This wheel turns a toothed rubber track round the lower corners of a small robot's track frame.
- Belt: T10, 10 mm pitch, teeth 2.5 mm high, 5.3 mm wide at the root and 3.5 mm at the tip. The lands between them lie 1 mm inside the pitch line. The wheel must mesh, with 17 teeth.
- A guide rib 5 mm wide stands 2 mm above the tooth tips, along the belt's middle. It must keep the belt on.
- Two 608 bearings (8 × 22 × 7) on an M8 axle. A spacer 12 mm across and 19 mm long lies between their inner rings.
- The axle's nut clamps the inner rings with 2.5 kN, which must not pass through the balls.
- Room between the side plates: 38 mm. At each end a side spacer 2.5 mm long stands between the plate and the bearing; its nose, 12 mm across, touches only the inner ring.
- Load: 71 N in each belt run, and up to 142 N from the ground, at 120 rpm.
- Dusty floors; 1,200 a year.

Cutting 17 teeth on every wheel would be slow at 1,200 a year. I saw the blanks from 6061-T6 bar that already has the tooth form, and turn the rest. The wheel is 52.1 mm across and 33 mm wide, level with the bearings' outer faces. Its tooth gaps are 2.8 mm deep, so the belt rests on its lands and not on its tooth tips.

A groove 6 mm wide, down to 42 mm diameter, takes the guide rib with 0.5 mm of play each side and about 0.5 mm beneath.

The bearing seats are 21.99 mm for a light press. One is 7 mm deep and sets the wheel endwise. The other is 7.5 mm deep, so its bearing stops on the spacer and the nut's force stays in the inner rings. Behind each seat a 19 mm relief keeps the shoulder off the inner ring. The 13 mm bore holds the spacer in line until the axle is in.

The part in CadQuery (millimetres):

```python
"""Idler."""

import math
import cadquery as cq

PITCH = 10
LAND = 1  # the land between the teeth lies this far inside the pitch line
WHEEL_TEETH = 17
PITCH_R = WHEEL_TEETH * PITCH / (2 * math.pi)
WHEEL_R = PITCH_R - LAND
WHEEL_W = 33
GAP_DEPTH, GAP_TOP, GAP_FLOOR = 2.8, 6.6, 4  # T10 tooth gap with 50 degree flanks
GROOVE_W, GROOVE_D = 6, 42
IDLER_BEARING = (8, 22, 7)  # 608
SEAT_TIGHT = 0.01
SEAT_FLOAT = 0.5  # one seat is this much deeper than its bearing, so that the spacer alone sets the bearings apart
WHEEL_BORE, SEAT_RELIEF_D, SEAT_RELIEF_L = 13, 19, 1  # the bore keeps the spacer in line until the axle is in
LEAD_IN = 0.5


def turned(*profile):
    """Half a section, as (radius, z) points, revolved about z."""
    return cq.Workplane("XZ").polyline(profile).close().revolve(360, (0, 0, 0), (0, 1, 0))


def toothed_section():
    """T10 pulley bar; the first tooth gap lies on +x."""
    gap = [(0, -GAP_FLOOR / 2), (GAP_DEPTH, -GAP_TOP / 2), (GAP_DEPTH, GAP_TOP / 2), (0, GAP_FLOOR / 2)]
    return (
        cq.Sketch()
        .circle(WHEEL_R)
        .parray(WHEEL_R - GAP_DEPTH, 0, 360, WHEEL_TEETH)
        .polygon([*gap, gap[0]], mode="s")
        .reset()
    )


def guide_groove():
    z = (WHEEL_W - GROOVE_W) / 2
    return turned((GROOVE_D / 2, z), (PITCH_R, z), (PITCH_R, z + GROOVE_W), (GROOVE_D / 2, z + GROOVE_W))


def bearing_bore(tight):
    """Two 608 seats. The bearing at z = 0 is pressed to its shoulder, and the other, by both rings, until it meets the spacer."""
    seat, c = (IDLER_BEARING[1] - tight) / 2, LEAD_IN

    def end(deep):
        floor = deep + SEAT_RELIEF_L
        return [(0, 0), (seat + c, 0), (seat, c), (seat, deep), (SEAT_RELIEF_D / 2, deep), (SEAT_RELIEF_D / 2, floor), (WHEEL_BORE / 2, floor)]

    return turned(*end(IDLER_BEARING[2]), *[(r, WHEEL_W - z) for r, z in reversed(end(IDLER_BEARING[2] + SEAT_FLOAT))])


wheel = (
    cq.Workplane("XY")
    .placeSketch(toothed_section())
    .extrude(WHEEL_W)
    .cut(guide_groove())
    .cut(bearing_bore(SEAT_TIGHT))
)

result = wheel
```
